This is the visible right thigh of a walking display mannequin: a man's muscled thigh with a mirror finish and no joint line. 200 a year, in shops that may be damp.

Datum: hip axis at the leg's centre; x back, y outward, z up. Inside stand two metal noses at about x = -77, y = 0.5, z = -96 and -317, tapped M5. The knee pivot is at z = -463; leave its bracket free.

The thigh swings 14° back and 26° forward under a fixed pelvis. Seen from the front, the pelvis edge runs through (y, z) = (-80, -141), (-50, 16), (-11, 36) and (30, 42). A fixed hood of 66 mm radius about the hip axis fills y = -51 to 1. At y = -58 to -19 it also has a lobe, which reaches back to about x = 105, with its underside near z = -23. Where the thigh's edge passes either, keep 25 mm open for fingers.

Trousers with a 550 mm thigh must go over it. It carries only clothes and the dresser's hands.

A mirror finish shows every seam, so the thigh is rotationally moulded in PA6 as one closed, hollow body and then trimmed open at both ends on a router. The mould's parting line is scraped flush before priming and mirror coating. Walls are 3 mm. At its fullest the thigh is about 154 x 147 mm, a girth near 480 mm, so the trousers pass.

The upper rim follows the pelvis and the hood, not a level cut. It stands at about z = 5 on the outside, drops to about -16 at y = 31, and runs down to -157 on the inner side, where the crotch comes close. Between these, from y = 26 inward, front and back are both cut down to z = -70, to leave room for fingers. A front edge that followed the pelvis alone, at z = -16 to -31, would pass the hood at only 8 to 10 mm, and a back cut that ended at y = 5 would stand 4 mm from the hood's end. Cut like this, the edge passes under the round hood at about 34 mm in front and 26 mm behind, and stays about 30 mm from the lobe when the thigh is right back. At y = 26 it stands 25 mm from the hood's end. The lower end stops at z = -443, 20 mm above the knee pivot.

Two M5 screws hold it from the front, on flat 11 mm seats cut at x = -80, which leave about 2.6 mm of wall over the upper nose and 2.3 mm over the lower. Damp nylon may grow 0.8 %, or 1.8 mm over the 221 mm between them. The upper hole is round; the lower is a slot with 2 mm more room upward.

The model, in CadQuery:

```python
"""Right thigh."""

import math
import cadquery as cq

CLEAR = {3: 3.4, 4: 4.5, 5: 5.5, 6: 6.6, 8: 9, 10: 11}
LEG_Y = 95
BAR = 25
BAR_WALL = 2
SHELL_SCREWS, SHELL_SEAT, SHELL_SPOT = (-96, -317), -80, 11
SHELL_SWELL = 2  # the lower screw stands in a slot, so much longer upward, since the nylon swells
KNEE_BLOCK_T = 20
BAR_Y = LEG_Y + BAR / 2 - BAR_WALL - KNEE_BLOCK_T / 2
WALL = 3
THIGH = [
    (-54, 45, 36, 45, -44, 36, 2.2, 2.1, 0.52),
    (-68, 0, 54, 0, -58, 50, 2.2, 2.1, 0.52),
    (-77, -50, 64, -50, -68, 63, 2.1, 2.1, 0.54),
    (-81, -110, 69, -110, -71, 72, 2.1, 2.1, 0.54),
    (-82, -180, 72, -180, -74, 73, 2.1, 2.1, 0.53),
    (-82, -260, 70, -260, -70, 72, 2.1, 2.1, 0.51),
    (-80, -340, 60, -340, -61, 68, 2.1, 2.1, 0.5),
    (-78, -400, 51, -400, -55, 61, 2.2, 2.2, 0.5),
    (-73, -428, 45, -428, -49, 54, 2.3, 2.3, 0.5),
    (-66, -444, 39, -444, -44, 46, 2.4, 2.4, 0.5),
    (-58, -455, 32, -455, -37, 38, 2.4, 2.4, 0.5),
]
THIGH_MUSCLES = [("-y", -22, -330, -20, -385, 26, 3), ("-y", -25, -170, 15, -360, 18, -2), ("+y", -10, -170, -14, -300, 34, 2), ("+y", 28, -170, 18, -400, 16, -2)]
THIGH_RIM, THIGH_END = [(-100, -157, 0), (-49, -157, 15), (-32, -70, 10), (26, -70, 15), (26, -22, 20), (62, 20, 15), (100, 20, 0)], -443  # from y = 26 inward the rim is cut lower, to stay 25 off the hood


def running(steps):
    """The running total of the steps, from 0."""
    ends = [0]
    for step in steps:
        ends.append(ends[-1] + step)
    return ends


def span(ends, s):
    """The index of the last end that is not past s."""
    return sum(end <= s for end in ends) - 1


def eased(rows, count, columns):
    """count rows at even steps on fair curves through the given ones; the first columns set the step."""
    steps = [math.dist(a[:columns], b[:columns]) ** 0.75 for a, b in zip(rows, rows[1:])]
    rates = [[(v - u) / h for u, v in zip(a, b)] for a, b, h in zip(rows, rows[1:], steps)]
    slopes = [rates[0], *([(p * k + q * h) / (h + k) for p, q in zip(a, b)] for a, b, h, k in zip(rates, rates[1:], steps, steps[1:])), rates[-1]]
    ends, out = running(steps), []
    for i in range(count):
        s = i * ends[-1] / (count - 1)
        k = min(span(ends, s), len(steps) - 1)
        t, h = (s - ends[k]) / steps[k], steps[k]
        out.append([(1 + 2 * t) * (1 - t) ** 2 * a + t * (1 - t) ** 2 * h * p + t * t * (3 - 2 * t) * b + t * t * (t - 1) * h * q for a, b, p, q in zip(rows[k], rows[k + 1], slopes[k], slopes[k + 1])])
    return out


def outline(row, count):
    """count points at even steps round one section, from its back round by +y."""
    front_x, front_z, back_x, back_z, y0, y1, front_n, back_n, widest = row
    fine = []
    for k in range(241):
        c, s = math.cos(k * math.pi / 120), math.sin(k * math.pi / 120)
        n = back_n if c > 0 else front_n
        r = (abs(c) ** n + abs(s) ** n) ** (-1 / n)
        u = widest + r * c * (1 - widest if c > 0 else widest)
        fine.append((front_x + (back_x - front_x) * u, (y0 + y1 + (y1 - y0) * r * s) / 2, front_z + (back_z - front_z) * u))
    run = running(math.dist(a, b) for a, b in zip(fine, fine[1:]))
    spots = [(span(run, s), s) for s in (run[-1] * k / count for k in range(count))]
    return [cq.Vector(*(a + (b - a) * (s - run[i]) / (run[i + 1] - run[i]) for a, b in zip(fine[i], fine[i + 1]))) for i, s in spots]


def normals(net):
    """The outward direction at each point of a net of sections."""
    last, count = len(net) - 1, len(net[0])
    ways = [[(ring[(k + 1) % count] - ring[k - 1]).cross(net[min(i + 1, last)][k] - net[max(i - 1, 0)][k]).normalized() for k in range(count)] for i, ring in enumerate(net)]
    mid = last // 2
    outward = 1 if ways[mid][0].dot(net[mid][0] - net[mid][count // 2]) > 0 else -1
    return [[way * outward for way in ring] for ring in ways]


def swelling(point, way, muscles):
    """How far the muscles lift the skin at this point."""
    lift = 0
    for side, u0, z0, u1, z1, width, height in muscles:
        facing, u = {"front": (-way.x, point.y), "back": (way.x, point.y), "+y": (way.y, point.x), "-y": (-way.y, point.x)}[side]
        if facing > 0:
            t = min(max(((u - u0) * (u1 - u0) + (point.z - z0) * (z1 - z0)) / ((u1 - u0) ** 2 + (z1 - z0) ** 2), 0), 1)
            lift += height * math.tanh(2.5 * facing) ** 2 * math.exp(-(math.dist((u, point.z), (u0 + t * (u1 - u0), z0 + t * (z1 - z0))) / width) ** 2)
    return lift


def sections(rows, muscles, along, around, wall=0):
    """The sculpted skin as rings of points, or with wall the room inside it."""
    plain = [outline(row, around) for row in eased(rows, along, 6)]
    net = [[p + way * swelling(p, way, muscles) for p, way in zip(*pair)] for pair in zip(plain, normals(plain))]
    if wall:
        net = [[p - way * wall for p, way in zip(*pair)] for pair in zip(net, normals(net))]
    for end in (0, -1):  # the two end sections stay flat
        shift = sum((p - q for p, q in zip(net[end], plain[end])), cq.Vector()) * (1 / around)
        square = (plain[end][0] - plain[end][around // 2]).cross(cq.Vector(0, 1, 0)).normalized()
        net[end] = [p - square * (p - q - shift).dot(square) for p, q in zip(net[end], plain[end])]
    return net


def closed_curve(ring, start=0):
    """Two splines that run into each other, through a ring of points."""
    n, half, edges = len(ring), len(ring) // 2, []
    for pace, first in ((1, start), (2, start + half)):
        ways = [((ring[(k + 1) % n] - ring[(k - 1) % n]) * 8 - ring[(k + 2) % n] + ring[(k - 2) % n]) * (1 / (12 * pace)) for k in (first, first + half)]
        edges.append(cq.Edge.makeSpline([ring[(first + k) % n] for k in range(half + 1)], tangents=ways, parameters=[float(k * pace) for k in range(half + 1)], scale=False))
    return cq.Wire.assembleEdges(edges)


def skin(rows, muscles, along, around, wall=0, seam=3):
    """The loft through the sections; its two faces meet seam eighths round from the back."""
    return cq.Solid.makeLoft([closed_curve(ring, seam * around // 8) for ring in sections(rows, muscles, along, around, wall)])


def thigh_body(wall=0):
    return cq.Workplane(obj=skin(THIGH, THIGH_MUSCLES, 32, 32, wall))


def thigh_trim():
    """What is kept of the thigh, seen along x."""
    rim = [(y, z) for y, z, _ in THIGH_RIM]
    kept = (
        cq.Workplane("YZ", origin=(-120, 0, 0))
        .polyline([*rim, (THIGH_RIM[-1][0], THIGH_END), (THIGH_RIM[0][0], THIGH_END)])
        .close()
        .extrude(240)
    )
    for y, z, r in THIGH_RIM[1:-1]:
        kept = kept.edges("|X").edges(cq.selectors.NearestToPointSelector((0, y, z))).fillet(r)
    return kept


def make_right_thigh():
    thigh = thigh_body().cut(thigh_body(WALL)).intersect(thigh_trim())
    seat = cq.Plane(origin=(SHELL_SEAT, BAR_Y - LEG_Y, 0), xDir=(0, 0, 1), normal=(-1, 0, 0))
    for d, way in ((SHELL_SPOT, 1), (CLEAR[5], -1)):  # seats and holes of the shell screws
        thigh = thigh.cut(
            cq.Workplane(seat)
            .moveTo(SHELL_SCREWS[0], 0)
            .circle(d / 2)
            .moveTo(SHELL_SCREWS[1] + SHELL_SWELL / 2, 0)
            .slot2D(SHELL_SWELL + d, d)
            .extrude(way * 2 * WALL)
        )
    return thigh


result = make_right_thigh()
```
